- Protects the air-temperature probe on the back wall of a −80 °C freezer chamber from the sample racks.
- Datum: the probe's hole in the wall. The probe is 6 mm thick. It comes out of a grommet 11 mm across, bends down and hangs 55 mm, with its axis 10 mm off the wall.
- It has to read the chamber's air, so air must pass it freely.
- The wall is 0.8 mm stainless steel with foam behind.
- The middle rack of a row stands right in front, from 130 mm below the hole to 96 mm above. Racks are 686 mm deep plus a 15 mm pull, and the chamber is 720 mm deep. The pull must not touch the closed inner door at the chamber's front.
- A full rack weighs 18 kg and is pushed in by hand until it stops.
- Frost, melt water and 70% ethanol.
- The probe must be replaceable.
- 3,000 a year.

A rack pushed right home would crush the probe, so the guard also has to be the rack's stop.

- **Depth:** the probe reaches 13 mm off the wall, and rack and pull leave 720 − 701 = 19 mm. The guard stands 16 mm off. That leaves 2 mm between probe and guard, and 3 mm between pull and inner door.
- **Shape:** a hat section 30 mm wide and 100 mm long. Its two side walls stand on the back wall and take the rack's push edge on.
- **Air:** both ends are open, and the front has six slots of 18 × 9 mm. The 6 mm webs between them keep the rack off the probe. A rack pushed home shuts the slots with its back; the air then passes the probe through the ends alone, which are 28 × 15 mm inside.
- **Material and process:** 1 mm stainless 304, laser cut and folded, which stands water and ethanol.
- **Fixing:** a 4 mm hole in each brim, 46 mm apart. With two screws out, the guard comes off and the probe can be changed.

The model, in build123d:

```python
"""Probe guard. Open above and below and slotted in front; it is also the middle rack's back stop.

The origin is the middle of its front face, 27.5 mm below the probe's hole and 16 mm off the wall; y points up and z toward the wall.
"""

from build123d import *

X = Vector(1, 0, 0)
Y = Vector(0, 1, 0)
SIDES = (1, -1)


def seat(point, out, along=None):
    """A place on a face, with z pointing out of it."""
    return Plane(origin=point, x_dir=along, z_dir=out).location


D = 785
SKIN = 1
ROOM_D = 720
ROOM_H = 1300
ROOM_Y, ROOM_Z = D - ROOM_D, 616  # the chamber's back and floor
ROOM_MID = ROOM_Z + ROOM_H / 2
PROBE = (0, ROOM_Y, ROOM_MID)
PROBE_L = 55
GUARD_W = 30
GUARD_D = 16
GUARD_L = 100
HAT_BRIM = 14
PROBE_AT = seat(PROBE, Y, -X)
GUARD_AT = PROBE_AT * Pos(0, -PROBE_L / 2, GUARD_D) * Rot(Y=180)
GUARD_SCREWS = [PROBE_AT * Pos(s * (GUARD_W / 2 + 8), -PROBE_L / 2, SKIN) for s in SIDES]


def drill(places, d, on=Location(), deep=12):
    """Holes at places of the product, in a piece that stands at on."""
    with Locations(*[on.inverse() * p for p in places]):
        Cylinder(d / 2, 2 * deep, mode=Mode.SUBTRACT)


def folded(points, t, long, r=None):
    """Sheet bent along y; points (x, z) lie on its middle plane, and the inside radius is one thickness unless given."""
    with BuildPart() as sheet:
        with BuildSketch(Plane.XZ):
            with BuildLine():
                FilletPolyline(*points, radius=(r or t) + t / 2)
            trace(line_width=t)
        extrude(amount=long / 2, both=True)
    return sheet.part


def hat(wide, high, long, t):
    x, z = (wide - t) / 2, high - t / 2
    return folded([(-x - HAT_BRIM, z), (-x, z), (-x, t / 2), (x, t / 2), (x, z), (x + HAT_BRIM, z)], t, long)


with BuildPart() as guard:
    add(hat(GUARD_W, GUARD_D, GUARD_L, SKIN))
    with GridLocations(0, 15, 1, 6):
        Box(GUARD_W - 12, 9, 4 * SKIN, mode=Mode.SUBTRACT)
    drill(GUARD_SCREWS, 4, GUARD_AT, 3)

result = guard.part
```
